A 2.6 kg monitor sits behind an opening in a machine's front wall. It needs something to hold it from behind, between two columns.

From the middle of the monitor's back: its M4 threads, 8 mm deep, are at ±50 mm both ways (VESA 100). The columns are welded into the machine's frame. They are 40 mm wide, centred at x ±628.5, with their rear faces flush with the monitor's back. They have M4 threads at z ±50. The machine's side sheets stand 1,297 mm apart. Behind the columns there is plenty of room.

Operators may push on the screen from the front. Take 50 N backwards at the middle, with no more than 3 mm of give. Indoor air; 120 a year.

The monitor's back and both columns lie in one plane, so a single straight strip can do it. The weight is no problem for a strip standing 140 mm high. The push from the front is.

Flat 1.52 mm sheet has a second moment of only 41 mm⁴ against that push. Folding both long edges back by 20 mm raises it to about 6,100. Over 1,257 mm between the screws, 50 N at the middle then gives 1.6 mm, inside the 3 allowed. A push near the monitor's lower edge also twists the strip, and that give is to be tested. The folds point backwards, where there is room.

The strip is 1,281 mm long: 12 mm beyond each screw line, and clear of the side sheets. Four 4.5 mm holes match the monitor. But the columns are welded, and over 1,257 mm their threads can easily be a millimetre or more out, while round holes would allow M4 screws only 0.5 mm. So the four end holes are slots of 4.5 x 8.5 mm along the strip's length, which allow 4.5 mm. The part is DC01 sheet, laser-cut, folded twice and powder coated, which needs no tooling at this volume.

The part in build123d (millimetres):

```python
"""Monitor strap."""

import math
from build123d import *

SHEET = 1.52
PLATE = 3.04
BEND_R = {SHEET: 1.6, PLATE: 3.2}
NOTCH = 4  # corner relief of folded boxes
CLEAR = {3: 3.4, 4: 4.5, 5: 5.5, 6: 6.6, 12: 13.5}
BACK = (0, 1, 0)
SIDES = (-1, 1)
CUT = Mode.SUBTRACT
WIDTH = 1300
HALF = WIDTH / 2
VESA = 100
COLUMN = 40
COLUMN_X = HALF - SHEET - COLUMN / 2
COLUMN_SLOT = 8.5  # the columns are welded, and their threads can be a millimetre or more out


def about(size, middle=0):
    return middle - size / 2, middle + size / 2


def grid(dx, dy, z=0, at=(0, 0)):
    return [(at[0] + x, at[1] + y, z) for x in about(dx) for y in about(dy)]


def facing(at, way):
    return Location(Plane(at, z_dir=way))


def block(x, y, z, mode=Mode.ADD):
    with Locations((min(x), min(y), min(z))):
        Box(abs(x[1] - x[0]), abs(y[1] - y[0]), abs(z[1] - z[0]), align=Align.MIN, mode=mode)


def holes(d, places, way, depth):
    with Locations(*[facing(p, way) for p in places]):
        Cylinder(d / 2, depth, align=(Align.CENTER, Align.CENTER, Align.MIN), mode=CUT)


def setback(t, angle=90):
    return (BEND_R[t] + t) * math.tan(math.radians(angle / 2))


def bend_section(plane, height, t, angle):
    """A bend and its leg. The sheet comes along x to its outer corner at the origin, and the leg turns toward y."""
    outer, back = BEND_R[t] + t, setback(t, angle)
    centre, leg = Vector(-back, outer), Vector(height - back, 0).rotate(Axis.Z, angle)
    outside, inside = ([centre + Vector(0, -r).rotate(Axis.Z, a) for a in (0, angle / 2, angle)] for r in (outer, outer - t))
    with BuildSketch(plane) as section:
        with BuildLine():
            ThreePointArc(*outside)
            Polyline(outside[2], outside[2] + leg, inside[2] + leg, inside[2])
            ThreePointArc(*inside)
            Line(inside[0], outside[0])
        make_face()
    return section.sketch


def flange(middle, length, out, up, height, t=SHEET, angle=90, ears=0):
    """Folds a sheet's edge. middle lies on the outer corner line; out leaves the sheet, up is where the leg goes; ears widen the leg."""
    plane = Plane(middle, x_dir=out, z_dir=Vector(out).cross(Vector(up)))
    with Locations(plane.location):
        Box(setback(t, angle), t, length, align=(Align.MAX, Align.MIN, Align.CENTER), mode=CUT)
    extrude(bend_section(plane, height, t, angle), length / 2, both=True)
    if ears:
        with Locations(plane.location * Pos(0, NOTCH, 0)):
            Box(t, height - NOTCH, length + 2 * ears, align=(Align.MAX, Align.MIN, Align.CENTER))


length, height = 2 * COLUMN_X + 24, VESA + 40
with BuildPart() as strap:
    block(about(length), (0, SHEET), about(height))
    for s in SIDES:
        flange((0, 0, s * height / 2), length, (0, 0, s), BACK, 20)
    holes(CLEAR[4], [(x, 0, z) for x, z, _ in grid(VESA, VESA)], BACK, SHEET)
    with BuildSketch(Plane.XZ):
        with Locations(*[(x, z) for x, z, _ in grid(2 * COLUMN_X, VESA)]):
            SlotOverall(COLUMN_SLOT, CLEAR[4])
    extrude(amount=-SHEET, mode=CUT)

result = strap.part
```
